A battery pack must not knock against the ends of its box when a drone tilts or brakes. The pack weighs 2.33 kg and is 213 mm long, 67 mm wide and 81 mm high; the box is 222 mm long inside, with a fixed wall at one end and a door at the other. At the door end a pull strap hangs over the pack from 16.5 to 31.5 mm from its inner edge, and a latch plate begins 62 mm from that edge and 36 mm above the pack's underside. One cushion goes at each end of each of the two packs, all four alike: 600 a year.

The pack leaves 222 − 213 = 9 mm, or 4.5 mm at each end. A foam pad 5 mm thick is squeezed by 0.5 mm there, a tenth of its thickness. The pack can't rattle, and the door still closes with a light push.

Tilted by 30°, the pack leans on one pad with 2.33 × 9.81 × 0.5 = 11 N. Over 28 × 25 mm that is 16 kPa.

The width comes from the door end, where 30.5 mm is free between strap and latch plate. A pad 28 mm wide fits with room to spare. It is 25 mm high, so it can also sit below the latch plate. As the fixed wall has more space, the same pad serves both ends.

It is cut from flat sheet and stuck on. Corners of 2 mm give the edge less to peel from.

The part in CadQuery (millimetres):

```python
"""End pad."""

import cadquery as cq

SHEET = 2
BOX_L = 224
PACK = (67, 213, 81)
SQUEEZE = 0.5

w = 28
length = 25
t = (BOX_L - SHEET - PACK[1]) / 2 + SQUEEZE

result = (
    cq.Workplane("XY")
    .rect(w, length)
    .extrude(t)
    .edges("|Z")
    .fillet(2)
)
```
